We need a housing on the robot's base plate for the main switch and two 12 V power inlets, one for the battery and one for a mains supply that gives 12 V. Datum: plate top, x toward the robot's front, z up, mm.

Screw holes for M3 from below are at (-36,0) and (34.5,±19.5). Stay within x=±45, y=±27 and z=60.

The switch has an M12 bush, 12 long. Its case is 29×19×20, with 8 mm lugs below. The lever must be worked from above.

Each inlet has a 34×16 flange with M3 holes 25 apart, and a body 18×11×10 with 4 mm solder cups behind. Plugs arrive from the rear and are stiff; allow 50 N. Leads of 3.4 mm join inlets and switch, and a pair of them leaves toward the front at plate level.

Students must be able to rewire it. One per robot, five a year.

Plug forces come in at the rear, so that wall is 8 mm thick and the others 2.4. It holds both inlets upright, 24 mm apart, with M3 inserts for their flanges. These holes run right through, so no thin skin is left behind them. The wall also takes the rear base insert, midway between the inlets.

The box is 80 × 50 × 50 mm and open below, so all the wiring is in reach once three screws are out. Two 11 mm posts in front hold the other inserts.

The switch sits in a 2 mm top panel, at x=14. Under its lugs 20 mm stay free for the leads, and about 30 mm lie between its case and the inlets' cups. The pair leaves through an 8 × 8 mm notch at the foot of the front wall.

It is PETG, printed on its panel with the open side up, so the cavity needs no supports.

The model, in CadQuery:

```python
"""Supply box."""

import cadquery as cq

SIDES = (1, -1)
WALL = 2.4  # shells
FIT = 0.2  # a side, round a bought part in a printed hole
INSERT = {3: (4, 6), 5: (6, 8)}  # heat-set: outside, length
SUPPLY_BOX = (80, 50, 50)
SUPPLY_REAR = 8
INLET_AT = (12, 20)
INLET_BODY = (18, 11, 10)
INLET_HOLES = 25
TOGGLE_X = 14
TOGGLE_D = 12
BOX_PANEL, BOX_R, BOX_POST = 2, 5, 11  # top, corner, square round an insert
STOP_LEAD = 4.5
COMB = {"usb": (-38, 3.5), "supply": (-25, 7), "camera": (-8, 3.5), "head": (4, 3.5), "converter": (16, 4.9), "stop": (44, STOP_LEAD)}

INLETS = [(s * INLET_AT[0], 0) for s in SIDES]  # mains supply, pack
SUPPLY_INSERTS = [((SUPPLY_REAR - SUPPLY_BOX[0]) / 2, 0), *(((SUPPLY_BOX[0] - BOX_POST) / 2, s * (SUPPLY_BOX[1] - BOX_POST) / 2) for s in SIDES)]


def insert_holes(places, size):
    """Holes for heat-set inserts that end flush at places, with room for the screw's tip."""
    d, length = INSERT[size]
    return cq.Workplane("XY").pushPoints(places).circle(d / 2).extrude(length + 1.5)


def open_box(size, inserts, rear=WALL):
    """A box that is open below, with a post for each insert off its middle line."""
    depth = size[2] - BOX_PANEL
    posts = (
        cq.Workplane("XY")
        .pushPoints([(x, y) for x, y in inserts if y])
        .rect(BOX_POST, BOX_POST)
        .extrude(depth)
        .edges("|Z")
        .fillet(2)
    )
    cavity = (
        cq.Workplane("XY")
        .center((rear - WALL) / 2, 0)
        .rect(size[0] - rear - WALL, size[1] - 2 * WALL)
        .extrude(depth)
        .edges("|Z")
        .fillet(BOX_R - WALL)
        .cut(posts)
    )
    return (
        cq.Workplane("XY")
        .rect(*size[:2])
        .extrude(size[2])
        .edges("|Z")
        .fillet(BOX_R)
        .faces(">Z")
        .edges()
        .chamfer(1)
        .cut(cavity)
        .cut(insert_holes(inserts, 3))
    )


blank, lead = open_box(SUPPLY_BOX, SUPPLY_INSERTS, SUPPLY_REAR), COMB["supply"][1]

toggle = (
    cq.Workplane("XY", origin=(TOGGLE_X, 0, SUPPLY_BOX[2] - BOX_PANEL))
    .circle(TOGGLE_D / 2 + FIT)
    .extrude(BOX_PANEL)
)

rear_face = cq.Workplane("YZ", origin=(-SUPPLY_BOX[0] / 2, 0, INLET_AT[1]))
inlet_bodies = (
    rear_face.pushPoints(INLETS)
    .rect(INLET_BODY[1] + 2 * FIT, INLET_BODY[0] + 2 * FIT)
    .extrude(SUPPLY_REAR)
)
inlet_inserts = (  # the inserts' holes run through the wall
    rear_face.pushPoints([(y, s * INLET_HOLES / 2) for y, _ in INLETS for s in SIDES])
    .circle(INSERT[3][0] / 2)
    .extrude(SUPPLY_REAR)
)

leads = (  # the pair of leads leaves here, toward the front
    cq.Workplane("YZ")
    .rect(lead + 1, 2 * (lead + 1))
    .extrude(SUPPLY_BOX[0])
    .edges("|X")
    .fillet(2)
)

result = blank.cut(toggle).cut(inlet_bodies).cut(inlet_inserts).cut(leads)
```
